Seven of these carry apertures in a laser wheel, 1,400 a year. Origin: beam axis at the underside; x outward. The wheel centre is at x = −54.5, with neighbours 45° away.

- Slides ±2.5 mm in a pocket 31 wide with 3 mm corner radii, x from −22.5 to 17.5; hard, low-wear faces.
- Mask: 26.98 mm shoulder, 2 thick. A flat cap above must leave 1.2 mm over it for an O-ring. Keep 18 mm clear for light.
- Cap: 29 mm square, M3 screws at (−11.5, 11.5) and (11.5, −11.5); a cap turned by 90 degrees must find no thread.
- From below: M3 shoulder screws, 5 mm thread, at (−11.5, −11.5) and (11.5, 11.5).
- Two 4 mm springs at y = ±8, height 3, bear on the inner pocket wall; 9.5 long at mid travel, retained by the base.
- A setting screw bears on the outer face at y = 0, height 3, with up to 36 N.

The sliding faces call for a hard surface, so the base is milled from aluminium flat bar and hard anodised. It is 30.9 mm wide, 0.1 mm less than the pocket before coating, and 34 mm long, leaving 3 mm at each end at mid travel.

The nose tapers at 22.5 degrees, parallel to the line midway between stations, down to 25.5 mm. A square nose would hit its neighbour at the inner end.

The mask's seat is 27 mm across and 3.2 mm deep: 2 mm of shoulder plus the 1.2 mm ring space. Below it runs the 18 mm light passage.

Spring holes are 6.5 mm deep, which with the 3 mm gap gives the 9.5 mm working length. They narrow from 4.3 to 3.9 mm at the bottom to grip the end coil.

At 9 mm high, the base keeps about 1.5 mm of metal over the shoulder screws' holes. Being blind, they offer no thread to a cap turned by 90 degrees.

CAD program (FreeCAD, mm):

```python
"""Holder base."""

import math
import FreeCAD as App
import Part
from FreeCAD import Vector

PLACES = 8
STEP = 360 / PLACES
BEAM_D = 18  # passage behind each mask
EDGE = 0.3
LEAD_IN = 0.5
DISC_T = 9
POCKET_W = 31
FLOOR_T = 3
PUSH_H = (DISC_T - FLOOR_T) / 2  # springs and rim screw act half way up the pocket
CAP_W = 29
SCREW_XY = 11.5
CAP_HOLES = ((-SCREW_XY, SCREW_XY), (SCREW_XY, -SCREW_XY))
LOCK_HOLES = ((-SCREW_XY, -SCREW_XY), (SCREW_XY, SCREW_XY))
SLIDE_PLAY = 0.1  # the anodising of base and disc takes 0.035 of it
BASE_W = POCKET_W - SLIDE_PLAY
BASE_L = 34
BASE_H = 9
BASE_OUT = CAP_W / 2
BASE_IN = BASE_OUT - BASE_L
BASE_NOSE_W = 25.5  # the nose tapers to clear the neighbours
BASE_CORNER = 2.5
SEAT_D = 27  # H7/g6 for the mask
SEAT_H = 3.2  # +-0.03
LOCK_TAP_L, LOCK_DRILL_L = 6, 7
SPRING_Y = 8
SPRING_SEAT_D = 4.3
SPRING_SEAT_L = 6.5
SPRING_GRIP_D, SPRING_GRIP_L = 3.9, 1.3  # the seat's bottom grips the spring's end coil
M2_5, M3, M4 = 2.5, 3, 4
PITCH = {M2_5: 0.45, M3: 0.5, M4: 0.7}


def rims(part, z):
    """The edges that lie flat at height z."""
    return [edge for edge in part.Edges if all(abs(v.Z - z) < 0.01 for v in edge.Vertexes)]


def circles(part, d):
    return [edge for edge in part.Edges
            if isinstance(edge.Curve, Part.Circle) and abs(2 * edge.Curve.Radius - d) < 0.001]


def drill_point(d, angle):
    return d / 2 / math.tan(math.radians(angle / 2))


def blind_hole(d, depth, angle):
    """The room that a drill leaves, from z = 0 upward."""
    point = Part.makeCone(d / 2, 0, drill_point(d, angle), Vector(0, 0, depth))
    return Part.makeCylinder(d / 2, depth).fuse(point)


def blind_thread(d, tapped, drilled):
    core = blind_hole(d - PITCH[d], drilled, 140)
    return core.fuse(Part.makeCylinder(d / 2, tapped)).removeSplitter()


def base_outline():
    half, nose = BASE_W / 2, BASE_NOSE_W / 2
    shoulder = BASE_IN + (half - nose) / math.tan(math.radians(STEP / 2))
    side = [(BASE_IN, -nose), (shoulder, -half), (BASE_OUT - BASE_CORNER, -half), (BASE_OUT, BASE_CORNER - half)]
    return side + [(x, -y) for x, y in reversed(side)]


lock_thread = blind_thread(M3, LOCK_TAP_L, LOCK_DRILL_L)
spring_seat = blind_hole(SPRING_SEAT_D, SPRING_SEAT_L - SPRING_GRIP_L, 118)
spring_seat = spring_seat.fuse(Part.makeCylinder(SPRING_GRIP_D / 2, SPRING_SEAT_L)).removeSplitter()

points = [Vector(x, y, 0) for x, y in base_outline()]
base = Part.Face(Part.makePolygon(points + points[:1])).extrude(Vector(0, 0, BASE_H))
base = base.makeChamfer(LEAD_IN, rims(base, BASE_H))
base = base.makeChamfer(EDGE, rims(base, 0))

# Mask seat and beam passage
base = base.cut(Part.makeCylinder(BEAM_D / 2, BASE_H + 2, Vector(0, 0, -1)))
base = base.cut(Part.makeCylinder(SEAT_D / 2, SEAT_H + 1, Vector(0, 0, BASE_H - SEAT_H)))
base = base.makeChamfer(EDGE, [max(circles(base, SEAT_D), key=lambda edge: edge.CenterOfMass.z)])

for x, y in CAP_HOLES:
    base = base.cut(Part.makeCylinder(M3 / 2, BASE_H + 2, Vector(x, y, -1)))
for x, y in LOCK_HOLES:
    base = base.cut(lock_thread.translated(Vector(x, y, 0)))

# Spring seats, each with a lead-in
for y in (-SPRING_Y, SPRING_Y):
    place = App.Placement(Vector(BASE_IN, y, PUSH_H), App.Rotation(Vector(0, 1, 0), 90))
    base = base.cut(spring_seat.transformed(place.toMatrix()))
base = base.makeChamfer(EDGE, [edge for edge in circles(base, SPRING_SEAT_D)
                               if abs(edge.CenterOfMass.x - BASE_IN) < 0.01])

result = base
Part.show(result)
```
